Where the curved roof sheet of an observatory shell meets its flat end sheet, both cut edges lie open to the rain and need covering, four times in each observatory and 48 times a year. Seen from the end, with x outward from the plane where the two shells meet, 6 mm short of the shell's upright edge, and z up from the shell's lower edge, the roof's outer surface falls at 6° to a tangent point near x = 477, follows a radius of 835 mm about x = 390, z = 100, and then drops straight to the eave. On the right shell another plate takes up the end sheet from x = 110 to 260, on the left one from x = 24 to 110, and a crank arm sweeps past 11.7 mm in front of the sheet; the surroundings are mountain weather from -10 to 40 °C.

The cover must follow a long curve and stay thin enough for the crank. I cut it flat from 2 mm aluminium 5052-H32, which leaves 9.7 mm to the crank arm. The laser follows straight, arc and straight in one pass, so nothing has to be rolled on edge, and the painted alloy won't rust at its cut edge.

The strip is 40 mm wide. It stands 2.2 mm above the roof's surface, which hides the roof sheet's edge and keeps water from running over the end. The remaining width lies on the end sheet and gives about 37 mm for an elastic bond, which also seals the joint without screw holes.

It starts at x = 120, 10 mm clear of the left shell's plate, and runs down to the lower edge at z = 0. A start at x = 270, to clear the right shell's plate, would leave 160 mm of the joint bare on the left shell. For the right shell the laser also cuts the same strip across at x = 209 and x = 270, before it is painted. The long piece goes on below the plate. The short one from the upper end is as straight as the roof there, and moves up the slope to cover the joint from the ridge at x = 11 to x = 100, where about 100 mm would otherwise stay bare. The 61 mm between the two cuts is scrap. The short gaps beside the plates are closed with the sealant of the bond.

CAD program (build123d, mm):

```python
"""Edge trim, drawn flat: y is the height above the shell's lower edge, and z runs through the thickness."""

import math
from build123d import *

CUT = Mode.SUBTRACT


def sin(a):
    return math.sin(math.radians(a))


def cos(a):
    return math.cos(math.radians(a))


def tan(a):
    return math.tan(math.radians(a))


def polar(r, a, centre=(0, 0)):
    return (centre[0] + r * cos(a), centre[1] + r * sin(a))


SKIN = 0.8
ARC_CENTRE = (390, 100)
ARC_R = 835
CROWN_SLOPE = 6
RIB_R = ARC_R - SKIN
CROWN_POINT = polar(RIB_R, 90 - CROWN_SLOPE, ARC_CENTRE)
LIP_T = 2


def roof_height(u, depth=0):
    """Height of the flat of the roof at x = u, measured this far inside the roof sheet's underside."""
    return CROWN_POINT[1] + (CROWN_POINT[0] - u) * tan(CROWN_SLOPE) - depth / cos(CROWN_SLOPE)


def quadrant(u, low, depth):
    """The shell's end view, from u and this height out to a line this far inside the roof sheet's underside."""
    r = RIB_R - depth
    eave, touch = (ARC_CENTRE[0] + r, ARC_CENTRE[1]), polar(r, 90 - CROWN_SLOPE, ARC_CENTRE)
    corners = [touch, (u, roof_height(u, depth)), (u, low), (eave[0], low), eave]
    return Face(Wire([*(Edge.make_line(a, b) for a, b in zip(corners, corners[1:])), Edge.make_three_point_arc(eave, polar(r, 45, ARC_CENTRE), touch)]))


with BuildPart() as p:
    with BuildSketch():  # as for the left shell; the right shell's are also cut across at x = 209 and 270
        add(quadrant(120, 0, -3))
        add(quadrant(50, -10, 37), mode=CUT)
    extrude(amount=LIP_T)

result = p.part
```
